We need the fixed lining that leads cables up through a robot's hollow swivel reducer and keeps the gear oil away from them. Heights are from the face on the base that carries the reducer.

- The base has a recess of 140 mm diameter, 8 mm deep. The reducer's flat carrier is bolted down over it and has a 101 mm hole.
- Higher up, a gear hub with a 106 mm bore turns round the lining.
- A rotary shaft seal, 100 x 120 x 12, sits in the turning deck from 257 to 269 mm. The deck's top is at 270 mm.
- Ten cables pass through. Together they need a 79 mm circle.

The deck turns half a turn each way at up to 113°/s. Oil stands outside the lining and must not get past its foot or its top. It carries no other load. We build 200 a year.

The seal fixes the outside at 100 mm, which also passes the carrier's hole with 0.5 mm all round. I bore it 88 mm, so the 79 mm bundle has 4.5 mm to spare on each side and the wall is 6 mm.

The foot is a flange of 139.92 mm, 7.8 mm thick. It lies in the recess and is shut in under the carrier, so it needs no screws. Above 6 mm it is turned down to 133 mm. With the recess wall, that step forms a groove for an O-ring of 2.5 mm cord, which the carrier squeezes by 0.5 mm and which presses the foot down. A foot of the full 8 mm would have no play in height, and one that stood proud would hold the carrier off the base. I take the 0.2 mm off its top, where it costs the O-ring no squeeze. With recess and foot each 0.05 mm out, at least 0.1 mm of play and 0.4 mm of squeeze are left.

The top ends at 275 mm, 6 mm above the seal. A 0.5 mm chamfer, as on the other edges, would leave the end 99 mm across. That is too little: the free lip is some 2 mm under the shaft, so it is 1 mm smaller than that end and would catch on the edge. The chamfer here starts from 95 mm at the end and rises at 30° to the axis. It is 4.3 mm long and stops 1.7 mm above the seal. I turn it from S355 hollow bar and grind it where the lip runs. At 19 rpm the lip rubs at only 0.1 m/s, so I leave the steel unhardened.

The model, in CadQuery:

```python
"""Cable tube. z is from the underside of the base; the face that carries the reducer lies at 135."""

import math
import cadquery as cq

LEAD_IN = 0.5
SLIP = 0.04  # play of a pilot, off the shaft

O_RING_GROOVE = (3.4, 2)
TUBE_RING = 132
BASE_SEAT = 135
CABLE_TUBE_D, CABLE_TUBE_BORE, CABLE_TUBE_FOOT = 100, 88, (140, 8)
DECK_Z = 405
FOOT_PLAY = 0.2  # from the foot's top to the carrier
LIP_ENTRY = (95, 30)  # the seal's lip slides on over this chamfer: diameter at the tube's end, angle to the axis
LIP_ENTRY_L = (CABLE_TUBE_D - LIP_ENTRY[0]) / 2 / math.tan(math.radians(LIP_ENTRY[1]))

bottom = BASE_SEAT - CABLE_TUBE_FOOT[1]
foot_top = BASE_SEAT - O_RING_GROOVE[1]
ring_top = BASE_SEAT - FOOT_PLAY
top = DECK_Z + 5
foot_r = CABLE_TUBE_FOOT[0] / 2 - SLIP
ring_r = (TUBE_RING + 1) / 2

# half section as (radius, z)
tube = (
    cq.Workplane("XZ")
    .polyline([
        (CABLE_TUBE_BORE / 2, bottom),
        (foot_r, bottom),
        (foot_r, foot_top),
        (ring_r, foot_top),
        (ring_r, ring_top),
        (CABLE_TUBE_D / 2, ring_top),
        (CABLE_TUBE_D / 2, top - LIP_ENTRY_L),
        (LIP_ENTRY[0] / 2, top),
        (CABLE_TUBE_BORE / 2, top),
    ])
    .close()
    .revolve(360, (0, 0), (0, 1))
)

# lead-ins: top of the ring, both edges of the foot, both ends of the bore
result = (
    tube
    .edges(cq.selectors.RadiusNthSelector(-2)).edges(">Z").chamfer(LEAD_IN)
    .edges(cq.selectors.RadiusNthSelector(-1)).chamfer(LEAD_IN)
    .edges(cq.selectors.RadiusNthSelector(0)).chamfer(LEAD_IN)
)
```
